- Two of these, side by side, push the crank of a toggle clamp. 600 a year.
- Each end turns on a 10 mm pin through a hardened bush, 12 mm outside and 5 mm long, pressed into this part. Pin centres are 30 mm apart.
- Compression: 2.7 kN each cycle, 8 kN at rest at worst.
- Across its thickness there is 5.25 mm between the crank and the housing wall.
- A fixed stop comes within 9 mm of one pin's centre.
- As the toggle folds, a washer of 15 mm radius on the crank's shaft comes near. The shaft's centre passes 20.5 mm from the line between the pins, close to mid-length.
- Runs in grease in a closed housing.

The washer decides the outline. Its rim comes to 20.5 − 15 = 5.5 mm from the link's centre line. Eyes of 8.5 mm radius fit inside the stop's 9 mm, but a straight bar of that width would run 3 mm into the washer. So the sides are scooped to a waist 9 mm wide.

At 5 mm thick the waist has 45 mm², and 8 kN gives 178 MPa in compression. 42CrMo4 carries that with room to spare. The same thickness matches the bushes and leaves 0.25 mm of side play.

The scooped outline costs nothing extra on a laser. It is cut from thicker plate and then faced on both sides, because the side play needs a true thickness. Both 12 mm eyes are drilled and reamed in one holding: two links share the load, so their centres must agree. Tumbling and blackening finish it.

The model, in FreeCAD:

```python
"""Link."""

import FreeCAD as App
import Part
from FreeCAD import Vector

LEAD = 0.3  # lead-in at the mouth of a hole
LINK = 30
LINK_T = 5
LINK_END = 8.5
LINK_WAIST = 4.5
BUSH_D = 12


def link_outline():
    """Two eyes and a waist, which passes the thrust washer."""
    scoop = ((LINK / 2) ** 2 + LINK_WAIST**2 - LINK_END**2) / (2 * (LINK_END - LINK_WAIST))
    touch = Vector(LINK / 2, LINK_WAIST + scoop, 0).normalize() * LINK_END
    a = Vector(touch.x, touch.y, 0)
    b = Vector(LINK - touch.x, touch.y, 0)
    c = Vector(LINK - touch.x, -touch.y, 0)
    d = Vector(touch.x, -touch.y, 0)
    arcs = [
        Part.Arc(a, Vector(LINK / 2, LINK_WAIST, 0), b),
        Part.Arc(b, Vector(LINK + LINK_END, 0, 0), c),
        Part.Arc(c, Vector(LINK / 2, -LINK_WAIST, 0), d),
        Part.Arc(d, Vector(-LINK_END, 0, 0), a),
    ]
    return Part.Face(Part.Wire([arc.toShape() for arc in arcs]))


def make_link():
    link = link_outline().extrude(Vector(0, 0, LINK_T))
    for x in (0, LINK):
        link = link.cut(Part.makeCylinder(BUSH_D / 2, LINK_T + 2, Vector(x, 0, -1)))
    mouths = [
        e
        for e in link.Edges
        if isinstance(e.Curve, Part.Circle)
        and abs(e.Curve.Radius - BUSH_D / 2) < 1e-4
        and abs(e.Curve.Center.z - LINK_T) < 1e-4
    ]
    return link.makeChamfer(LEAD, mouths)


result = make_link()
Part.show(result)
```
